- The thigh bone of a small walking robot: it holds the knee servo and forks over the hip servo.
- Datum: the knee axis, along x; y rearward, z up.
- Knee servo: front end at y -35.25, M2.5 threads at x ±6, z ±8. Top at z 14.25, threads at x ±6, y -4.
- Hip axis: along x at y -16.5, z 93.6. Output and idler faces at x ±19, each with M2 threads on a 16 mm circle. The output, on the leg's outer side, has an 8 mm boss; the idler has an open 8 mm bore for leads. One part should fit either leg. The hip unit is complete before it meets the thigh, and arrives from the rear.
- Front cover: screws at x ±8, z 22 and 43. Its sides' inner faces are at x ±21.2. A clip 12 mm wide reaches rearward from it at z 32.5.
- Lead guide: lies on the cheek at the idler, on the leg's inner side, and is keyed in that cheek's slot. One M2 screw holds it, through the cheek into the idler's 16 mm circle, straight ahead of the hip axis.
- Loads: 3.8 N m at stall about the knee or hip axis, and the same in twist along the thigh; 1.3 N m sideways when standing.
- 50 a year, two per robot.

A channel of 2 mm 5052 sheet fits between the hip's faces at x ±19 and the cover at ±21.2. It is laser-cut and folded.

The web screws to the knee servo's front end. Alone it would be weak in twist: its screws are 12 mm apart across the leg, so 3.8 N m would pull on a flat web with 317 N. So a tab folds in from each cheek and screws to the servo's top, 31 mm behind the web. The twist then becomes a side load of about 122 N.

At the hip both cheeks have slots 8.2 mm wide that open rearward. Either can slide over the output's boss, and the other leaves the idler's bore free. Four M2 screws hold each. A fifth hole, straight ahead of the axis, is for the lead guide's screw; it is in both cheeks, so that the part fits either leg.

A 20 x 12 mm window in the web lets the clip through. Each cheek has a slot of 15 x 44 mm.

Both tabs are folded while the blank is still flat, and the second cheek closes over a mandrel.

CAD program (build123d, mm):

```python
"""Thigh channel. Holds the knee servo by its end and its upper side, and forks over the hip pitch servo."""

import math
from build123d import *

LEG_LINK = 95
THIGH_OFFSET = 10  # the thigh's channel leans this much more than the line from knee to hip
THIGH_HIP = (-LEG_LINK * math.sin(math.radians(THIGH_OFFSET)), LEG_LINK * math.cos(math.radians(THIGH_OFFSET)))
SHEET = 2
PLAY = 0.2
M2_CLEAR = 2.3
M25_CLEAR = 2.8
TAPPING_CLEAR = 2.5
SERVO_HALF = 14.25
SERVO_TAIL = 35.25
HORN_FACE = 19
HORN_PCD = 16
PILOT_D = 8
SIDE_ROWS, HOLE_HALF, END_HALF = (4, 28), 6, 8
NARROW = HORN_FACE
FORK_SCREWS = (90, 135, 225, 270)  # degrees from the slot by which a cheek slides over its pilot
THIGH_WEB, THIGH_CHEEK_R = (-12, 48), 12.3
THIGH_TAB, THIGH_TAB_TIP, THIGH_TAB_HOLE = 10, 2.5, 3.1
THIGH_TAB_ROOT, THIGH_TAB_RELIEF = SERVO_HALF + 2 * SHEET, 2
THIGH_TAB_SCREWS = [(x, -SIDE_ROWS[0]) for x in (-HOLE_HALF, HOLE_HALF)]
THIGH_ROWS, THIGH_WINDOW, THIGH_WEB_WINDOW = (22, 43), ((-15.5, 50), 44, 15), (20, 12, 4)
THIGH_SCREWS = [(x, z) for x in (-8, 8) for z in THIGH_ROWS]
THIGH_PLUGS_Z = sum(THIGH_ROWS) / 2
X, Y, Z = Vector(1, 0, 0), Vector(0, 1, 0), Vector(0, 0, 1)
SKETCH_PLANES = {"x": (Plane.YZ, X), "y": (Plane.XZ, Y), "z": (Plane.XY, Z)}
FAR = 200


def outline(corners, inset=0):
    """A polygon of (u, v) or (u, v, corner radius), moved inward by inset."""
    spots = [Vector(*corner[:2]) for corner in corners]
    hand = math.copysign(1, sum(a.cross(b).Z for a, b in zip(spots, spots[1:] + spots[:1])))
    ends, edges = [], []
    for k, corner in enumerate(corners):
        a, b = (spots[k] - spots[k - 1]).normalized(), (spots[(k + 1) % len(spots)] - spots[k]).normalized()
        turn = math.atan2(a.cross(b).Z, a.dot(b))
        spot = spots[k] + (Z * hand).cross(a + b) * (inset / (1 + a.dot(b)))
        radius = max(corner[2] - inset * math.copysign(1, turn * hand), 0) if corner[2:] else 0
        run = radius * math.tan(abs(turn) / 2)
        ends.append((spot - a * run, spot + b * run))
        if run > 1e-6:
            edges.append(Edge.make_tangent_arc(ends[-1][0], a, ends[-1][1]))
    edges += [Edge.make_line(p[1], q[0]) for p, q in zip(ends, ends[1:] + ends[:1]) if (p[1] - q[0]).length > 1e-6]
    face = Face(Wire(edges))
    return face if face.normal_at().Z > 0 else -face


def rectangle(u0, u1, v0, v1, radius=0):
    return outline([(u0, v0, radius), (u1, v0, radius), (u1, v1, radius), (u0, v1, radius)])


def centred(width, height, radius=0, at=(0, 0)):
    return rectangle(at[0] - width / 2, at[0] + width / 2, at[1] - height / 2, at[1] + height / 2, radius)


def discs(d, spots=((0, 0),)):
    with BuildSketch() as sketch:
        with Locations(*spots):
            Circle(d / 2)
    return sketch.sketch


def tab(radius, length):
    """A tab with a round end about the origin, reaching to v = length."""
    end = -math.copysign(radius, length)
    return outline([(-radius, length), (-radius, end, radius), (radius, end, radius), (radius, length)])


def u_section(first, second, web, tip, t, swap=False):
    """A folded U: legs whose inner faces lie at u = first and second, from the web's outer face at v = web to v = tip."""
    inner = web + math.copysign(t, tip - web)
    corners = [(first - t, tip, 0), (first - t, web, 2 * t), (second + t, web, 2 * t), (second + t, tip, 0),
               (second, tip, 0), (second, inner, t), (first, inner, t), (first, tip, 0)]
    return outline([(v, u, r) if swap else (u, v, r) for u, v, r in corners])


def l_section(corner, u_end, v_end, t):
    """A folded angle, from its outer corner to the ends of its legs."""
    u, v = corner
    p, q = u + math.copysign(t, u_end - u), v + math.copysign(t, v_end - v)
    return outline([(u_end, v), (u, v, 2 * t), (u, v_end), (p, v_end), (p, q, t), (u_end, q)])


def bolt_circle(pcd, at=(0, 0), start=45, angles=range(0, 360, 90)):
    return [(at[0] + pcd / 2 * math.cos(math.radians(start + a)), at[1] + pcd / 2 * math.sin(math.radians(start + a))) for a in angles]


def pad(sketch, axis, start, end, mode=Mode.ADD, at=Pos()):
    """Extrudes a sketch along x (drawn in y, z), y (drawn in x, z) or z (drawn in x, y)."""
    plane, way = SKETCH_PLANES[axis]
    extrude(at * Pos(way * start) * plane.location * sketch, abs(end - start), dir=turned(at, way * math.copysign(1, end - start)), mode=mode)


def cut(sketch, axis, start=-FAR, end=FAR, at=Pos()):
    pad(sketch, axis, start, end, Mode.SUBTRACT, at)


def trim(sketch, axis, start=-FAR, end=FAR):
    pad(sketch, axis, start, end, Mode.INTERSECT)


def turned(place, way):
    return (place * Pos(way)).position - place.position


def cheek_holes(axis, at, way, pilot):
    """A slot that opens toward the angle way, by which a cheek slides onto its pilot, and four screw holes round its end."""
    cut(Pos(at) * Rot(Z=way - 90) * tab((pilot + PLAY) / 2, 30), axis)
    cut(discs(M2_CLEAR, bolt_circle(HORN_PCD, at, way, FORK_SCREWS)), axis)


def thigh_cheek(grow=0):
    web, (low, high), (y, z), r = -SERVO_TAIL - SHEET, THIGH_WEB, THIGH_HIP, THIGH_CHEEK_R
    root, edge = THIGH_TAB_ROOT, THIGH_TAB_ROOT + THIGH_TAB_RELIEF
    return outline([(web, low), (-23, low, 2), (-23, edge, 6), (-THIGH_TAB, edge, THIGH_TAB_RELIEF), (-THIGH_TAB, root), (0, root), (0, 66, 30),
                    (y + r, z - 8, 20), (y + r, z + r, r), (y - r, z + r, r), (y - r, z - 16, 20), (web + 2.5 * SHEET, high), (web, high)], -grow)


def hip_cap_screw():
    return bolt_circle(HORN_PCD, THIGH_HIP, 180, [0])


with BuildPart() as channel:
    pad(u_section(-NARROW, NARROW, -SERVO_TAIL - SHEET, 10, SHEET), "z", THIGH_WEB[0], THIGH_HIP[1] + THIGH_CHEEK_R + 1)
    trim(thigh_cheek(), "x")
    for s in (1, -1):
        pad(l_section((s * (NARROW + SHEET), SERVO_HALF), s * THIGH_TAB_TIP, THIGH_TAB_ROOT + THIGH_TAB_RELIEF, SHEET), "y", -THIGH_TAB, 0)
    cut(discs(THIGH_TAB_HOLE, THIGH_TAB_SCREWS), "z", SERVO_HALF, SERVO_HALF + SHEET)
    cheek_holes("x", THIGH_HIP, 0, PILOT_D)
    cut(discs(M2_CLEAR, hip_cap_screw()), "x")
    cut(centred(*THIGH_WEB_WINDOW, at=(0, THIGH_PLUGS_Z)), "y")
    cut(centred(THIGH_WINDOW[2], THIGH_WINDOW[1], THIGH_WINDOW[2] / 2, THIGH_WINDOW[0]), "x")
    cut(discs(M25_CLEAR, [(a * HOLE_HALF, b * END_HALF) for a in (1, -1) for b in (1, -1)]), "y")
    cut(discs(TAPPING_CLEAR, THIGH_SCREWS), "y")

result = channel.part
```
